The upper arm of a 14 kg robot needs its middle length: the straight piece between two end fittings, which are bonded in.

Measure from the shoulder fitting's far face, with the shoulder axis 94 mm before it and the elbow axis 636 mm beyond it.
- The shoulder fitting has a Ø120 shoulder at 92 and a plug of Ø113.9, 34 long, beyond it.
- The elbow fitting's plug is also Ø113.9, from 515.3 to 550.3. It has no shoulder outside, so this part must stop it at 515.3.
- Each plug carries a 4 mm pin, 1.4 proud, 10 mm in from the tube's end. Both pins point the same way and must set the two axes parallel.
- Two fine styling lines, 0.3 deep, run on from the shoulder fitting at 90° to the pins.

The shoulder can put 484 Nm into it. The payload, 1,420 mm from the shoulder, should bend it by less than 1 mm at the tool. Cables run inside. 500 a year.

Sag decides the wall. A tube of 120 × 4 mm has a second moment of 2.45 × 10⁶ mm⁴. With 137 N at 1,420 mm, bending between shoulder and elbow lowers the tool by 137 × (1,420³ − 690³) / (3 × 69,000 × 2.45 × 10⁶) = 0.7 mm. Half the wall would miss the limit.

So it is drawn 6061-T6 tube, 458.3 mm long, with no die to pay for. Each end is bored to Ø114 over 35 mm, which leaves 0.05 mm all round for adhesive. The 1 mm step at the end of the elbow's bore is that plug's stop. The shoulder's plug is 1 mm shorter than its bore, so it lands outside and not on both faces.

At the bores the wall is 3 mm, and 484 Nm makes about 15 MPa.

A keyway at each end, 4.02 wide and 14 long, takes the pins. Both are cut on one line, so they set the axes. The styling lines are cut with a ball mill before painting.

The model, in CadQuery:

```python
"""Arm tube."""

import cadquery as cq

UPPER_ARM = 730
LEAD = 0.5  # lead-in chamfer
EDGE = 0.3  # broken edge
TURNING_GAP = 1.4

LARGE_NECK = 94
ELBOW_NECK, ELBOW_BAND = 75, 12
ARM_R, ARM_WALL = 60, 4
ARM_LENGTH = UPPER_ARM - LARGE_NECK - ELBOW_NECK
FLARE_END = 92
LAP_D = 114
LAP = 35
KEYWAY_W, KEYWAY_LENGTH, KEYWAY_DEPTH = 4.02, 14, 1.6
SEAM_D, SEAM_DEPTH = 1, 0.3
FIXED_GAP = 0.1

TUBE_END = ARM_LENGTH - (ELBOW_BAND - TURNING_GAP + FIXED_GAP)

inside, lap = ARM_R - ARM_WALL, LAP_D / 2
arm_tube_outline = [
    (lap, FLARE_END + LEAD), (lap + LEAD, FLARE_END),
    (ARM_R - EDGE, FLARE_END), (ARM_R, FLARE_END + EDGE),
    (ARM_R, TUBE_END - EDGE), (ARM_R - EDGE, TUBE_END),
    (lap + LEAD, TUBE_END), (lap, TUBE_END - LEAD),
    (lap, TUBE_END - LAP), (inside, TUBE_END - LAP),
    (inside, FLARE_END + LAP), (lap, FLARE_END + LAP),
]

KEYWAYS = (FLARE_END, TUBE_END - KEYWAY_LENGTH)  # where each begins

tube = cq.Workplane("XZ").polyline(arm_tube_outline).close().revolve(360, (0, 0), (0, 1))

# side seams
seams = (
    cq.Workplane("XY")
    .polarArray(ARM_R - SEAM_DEPTH + SEAM_D / 2, 90, 360, 2)
    .circle(SEAM_D / 2)
    .extrude(ARM_LENGTH)
)
tube = tube.cut(seams)

keyways = (
    cq.Workplane("XY")
    .pushPoints([(0, 0, z) for z in KEYWAYS])
    .box(LAP_D / 2 + KEYWAY_DEPTH, KEYWAY_W, KEYWAY_LENGTH, centered=(False, True, False))
)
result = tube.cut(keyways)
```
